The steered wheel of a small sweeper turns on two sealed 6205 bearings, and this part holds their inner rings apart on a fixed 25 mm axle. Measured from one bearing's inner side, the other bearing begins 50 mm away; shoulders in the rim keep the outer rings at the same distance. The inner rings are 34 mm across at their faces, and the rim's bore between the bearings is 44 mm. The fork's M12 bolts may squeeze the stack with up to 40 kN. The space is sealed but can gather some condensation. One goes into each machine, 200 a year.

Only the inner rings may be clamped, so the spacer has to bear on them and stay off everything that turns. A 32 mm tube fits within the 34 mm ring faces and keeps 6 mm from the rim's bore. With a 3 mm wall its bore is 26 mm, which slides over the axle with 0.5 mm all round.

The wall's area is π / 4 × (32² - 26²) = 273 mm². The full 40 kN gives 146 MPa, below the 235 MPa of S235.

The length is 50 mm, the same as between the outer rings. This is the size to watch: if the spacer is short, the inner rings are either pushed together, which loads the balls sideways, or lose their clamp. The ends must also be square.

The tube's outside and bore need no turning, but its ends do: a saw can leave them 0.1 to 0.2 mm out of length and square, about as much as the end play of a 6205. It is sawn a little long from drawn stock, faced at both ends to 50 mm +0.05 / 0 and parallel within 0.02 mm, tumbled so that no burr lifts a ring, and zinc plated.

CAD program (build123d, mm):

```python
"""Hub spacer."""

from build123d import *

THIN = 2
PLATE = 8
SKIN = 4
CANOPY_Y = 505
CANOPY_SLEEVE = 10
DECK = 508
POST = 25
POST_Y = 475
FORK_Y = 55
HUB_W = 80
STOP_D = 16
STOP_L = 16
DRIVE_Z = 578
BRUSH_Y = 455
PIVOT_D = 30
PIVOT_L = 60
LUG_GAP = 32
SWING_STOP_D = 25
DRUM_D = 80
DRUM_WALL = 2
BELT_W = 620
DRUM_GAP = 12
SPACER_L = 31
TANK_SIZE = (240, 660, 360)
ADD = Mode.ADD
CUT = Mode.SUBTRACT
PLANES = {"X": Plane.YZ, "Y": Plane.XZ, "Z": Plane.XY}
WAYS = {"X": Vector(1, 0, 0), "Y": Vector(0, 1, 0), "Z": Vector(0, 0, 1)}
MIDDLE = [(0, 0)]


def discs(centres, d):
    return [Face(Wire.make_circle(d / 2, Plane((u, v, 0)))) for u, v in centres]


def pad(axis, faces, a, b, mode=ADD):
    """Extrudes a sketch along the axis from a to b. The sketch's u and v are the two other axes, in their order."""
    faces = faces if isinstance(faces, list) else [faces]
    extrude([Pos(WAYS[axis] * a) * PLANES[axis].location * f for f in faces], amount=b - a, dir=WAYS[axis], mode=mode)


def bosses(axis, centres, d, a, b):
    pad(axis, discs(centres, d), a, b)


def holes(axis, centres, d, a, b):
    pad(axis, discs(centres, d), a, b, CUT)


def sleeve(d, wall, length):
    with BuildPart() as part:
        bosses("Z", MIDDLE, d, 0, length)
        holes("Z", MIDDLE, d - 2 * wall, 0, length)
    return part.part


SLEEVES = {"hub_spacer": (32, 3, HUB_W - 30), "axle_spacer": (32, 3, FORK_Y - HUB_W / 2), "drive_pillar": (16, 3.5, DRIVE_Z - DECK - PLATE), "worm_spacer": (14, 3.5, SPACER_L),
           "stop_sleeve": (STOP_D, 3.5, STOP_L), "swing_stop": (SWING_STOP_D, 8, STOP_L), "cheek_boss": (25, 5, CANOPY_Y - SKIN - POST_Y - POST / 2),
           "canopy_sleeve": (CANOPY_SLEEVE, 1.5, CANOPY_Y + THIN - POST_Y - POST / 2),
           "rod_sleeve": (12, 2.5, TANK_SIZE[2] - 5.2),
           "pivot_tube": (PIVOT_D, 5.5, PIVOT_L), "torque_tube": (PIVOT_D, 5.5, 2 * (BRUSH_Y - LUG_GAP - PLATE - 2)), "drum_tube": (DRUM_D, DRUM_WALL, (BELT_W - DRUM_GAP) / 2)}

result = sleeve(*SLEEVES['hub_spacer'])
```
